A dispensing machine's cabinet is 1055 mm deep and needs a closing panel on each side, 240 a year. The front and rear sheets fold 50 mm round the corners and lie on the frame with their outer faces 1.52 mm off its tubes; the panel should continue that surface. It runs from 120 mm above the floor to the underside of the top sheet at 688 mm. Behind it the frame offers rails at 133 to 183 mm and 637 to 688 mm, and a column 610 to 762 mm from the front. The left panel also carries a welded pocket with a 0.5 kg hand pendant, 500 mm from the front and 390 mm up.

The panel carries almost nothing, so it stays a flat rectangle of 955 x 568 mm, laser-cut from DC01. A thickness of 1.52 mm matches the step of the front and rear sheets, so the surface runs on flush where the edges butt.

It needs no folds. The rails back its upper and lower edges and the column backs it in between, so the frame does the stiffening. Welding it to the rails also leaves no screw heads to collect paste.

There are no holes, so one drawing serves both sides; the pendant's pocket is welded to the left panel at assembly. After welding, the panel is powder-coated with the cabinet.

The part in CadQuery (millimetres):

```python
"""Side skin."""

import cadquery as cq

SKIN = 1.52
PANEL = 1.9
SILL = 120
DECK = 690
DEPTH = 1055
RETURN = 50  # the front and rear skins fold round the legs
FRAME_TOP = DECK - PANEL

result = (
    cq.Workplane("XY", origin=(0, DEPTH / 2, SILL))
    .box(SKIN, DEPTH - 2 * RETURN, FRAME_TOP - SILL, centered=(True, True, False))
)
```
